Inside a robot's neck, one piece turns with the head and does three jobs: it is a face of a slip clutch, it trips the limit switches, and it hits the end stops. 2,000 a year.

Heights are from the clutch gear's lower face, downward. The gear is acetal, and its flat lower face bears on you. From below, a wave spring, 25.5 to 33 mm across, presses with 210 N. The shaft is 25 mm with a flat 11.2 mm from its centre, and you must turn with it. The flat faces the rear when the head looks straight ahead.

Two switch levers reach in to a radius of 40 mm and span 5.5 to 9.1 mm down. A fixed plate lies 10.5 mm down. The stops are round pillars, 9 mm across, centred on a 31 mm radius at 78.9 degrees either side of straight ahead. The head must be stopped at 63 degrees. Design the stop for 3 N m, since a hand may force the head.

Three jobs, one bent blank: 1.9 mm steel sheet, laser-cut. Steel gives the acetal gear a hard, flat face to slip on.

The disc is 34 mm across, so it covers the whole of the 33 mm spring. Its bore is 25.2 mm with a flat at 11.3 mm. It slides along the shaft under the spring but can't turn on it.

An arm runs out from the disc. To meet the pillars at 63 degrees it has to be 8 mm wide. The contact is 29.8 mm out, so 3 N m gives 100 N. At the disc's edge that bends the arm with 100 x 12.8 = 1,280 N mm, or 63 MPa across its width.

The levers lie lower than the disc, so the arm's end is bent down. The tab's outer face is at 41 mm radius, 1 mm past the lever tips. Its straight part spans 3.8 to 9.3 mm down. That covers the levers fully and stays 1.2 mm off the plate.

The part in CadQuery (millimetres):

```python
"""Limit finger. The lower keyed face of the yaw clutch; its tab trips a switch at each end of the range, and just beyond that its arm meets a pillar.
z = 0 is the disc's underside, 1.9 below the gear's lower face, and z points up; straight ahead is -y."""

import math
import cadquery as cq

PLATE = 1.9
B6805 = (25, 37, 7)
YAW_FLAT = 11.2
FINGER_R = 41
FINGER_W = 8


def flatted(d, flat):
    """A round with a flat `flat` above its middle."""
    x = math.sqrt((d / 2) ** 2 - flat**2)
    return cq.Workplane("XY").moveTo(-x, flat).lineTo(x, flat).threePointArc((0, -d / 2), (-x, flat)).close()


reach = FINGER_R - 2 * PLATE
c = math.sqrt(0.5)

# the arm, its bend and the tab, seen from the side
arm = (
    cq.Workplane("YZ")
    .moveTo(0, 0)
    .lineTo(-reach, 0)
    .threePointArc((-reach - PLATE * c, -PLATE + PLATE * c), (-reach - PLATE, -PLATE))
    .lineTo(-reach - PLATE, -PLATE - 5.5)
    .lineTo(-FINGER_R, -PLATE - 5.5)
    .lineTo(-FINGER_R, -PLATE)
    .threePointArc((-reach - 2 * PLATE * c, -PLATE + 2 * PLATE * c), (-reach, PLATE))
    .lineTo(0, PLATE)
    .close()
    .extrude(FINGER_W / 2, both=True)
)

finger = (
    cq.Workplane("XY")
    .circle(17)
    .extrude(PLATE)
    .union(arm)
    .cut(flatted(B6805[0] + 0.2, YAW_FLAT + 0.1).extrude(PLATE))
)

result = finger
```
